Behind the clear outer film of a heater's control panel lies a coloured layer that hides the metal plate and lets only window, lamps and keys show. That layer is your part: one per machine, 200 a year, and no cutting die will be made.

Measure from the middle of the panel, x right, y up. The plate is flat for 297.9 mm across and from y = -77 to 73.9. The cabinet's frame leaves 292 x 142 mm of it in view. Window (34 x 26 mm, corners 3) is at (9, 43). Two keys, 19 mm square with corners of 2.5, are at (9, -17.5) and (9, -39), and move 0.25 mm inward. Four lamp lenses, 6 x 15.5 mm with corners of 0.6, stand at x = 89, y = ±8.75 and ±26.25. The plate's own openings leave 0.2 mm round window and lenses and 0.4 mm round the keys. At rest window, lenses and a pad 12 mm square in the middle of each key stand 0.25 mm proud of the plate, and the outer film must lie level across them. Round its pad each key lies 0.25 mm below the plate's face, so that the outer film can flex there. Wet gloves press on the panel.

Polyester film, 0.25 mm thick, brings the plate's surface level with window, lenses and the keys' pads, so the clear film above lies flat with no step at their edges. It is opaque and self-adhesive, and is cut straight from sheet, which needs no die at 200 a year.

The outline is 297 x 147 mm with 2 mm corners. It runs 2.5 mm behind the frame on every side, so its edge is out of sight and away from wet gloves, and it still ends on the flat part of the plate.

The openings follow the pieces that stand in them. Window and lenses do not move and get 0.2 mm all round. The keys get 0.4 mm, as in the plate, in whose openings they travel. Only their pads stand in this film, with (19.8 - 12) / 2 = 3.9 mm all round, over which the clear film flexes. That leaves a bridge of 21.5 - 19.8 = 1.7 mm between the two keys, which the plate below supports.

CAD program (CadQuery, mm):

```python
"""Overlay. The opaque ply under the face film."""

import cadquery as cq

OVERLAY_W, OVERLAY_H, OVERLAY_R, OVERLAY_T = 297, 147, 2, 0.25
LENS_PLAY, KEY_PLAY = 0.4, 0.8  # in their cut-outs
WINDOW_AT, WINDOW_W, WINDOW_H, WINDOW_R = (9, 43), 34, 26, 3
KEY_ATS = [(9, -17.5), (9, -39)]
KEY_W = 19
KEY_R = 2.5
LAMP_X, LAMP_PITCH, LAMP_W, LAMP_H, LAMP_R = 89, 17.5, 6, 15.5, 0.6
LAMP_ATS = [(LAMP_X, (1.5 - k) * LAMP_PITCH) for k in range(4)]  # running, frequency, water pressure, water temperature


def panel_openings():
    openings = cq.Workplane("XY")
    for places, wide, high, r, play in (
        ([WINDOW_AT], WINDOW_W, WINDOW_H, WINDOW_R, LENS_PLAY),
        (KEY_ATS, KEY_W, KEY_W, KEY_R, KEY_PLAY),
        (LAMP_ATS, LAMP_W, LAMP_H, LAMP_R, LENS_PLAY),
    ):
        openings = openings.add(
            cq.Workplane("XY")
            .pushPoints(places)
            .rect(wide + play, high + play)
            .extrude(OVERLAY_T)
            .edges("|Z")
            .fillet(r + play / 2)
        )
    return openings.combine()


overlay = (
    cq.Workplane("XY")
    .rect(OVERLAY_W, OVERLAY_H)
    .extrude(OVERLAY_T)
    .edges("|Z")
    .fillet(OVERLAY_R)
    .cut(panel_openings())
)

result = overlay
```
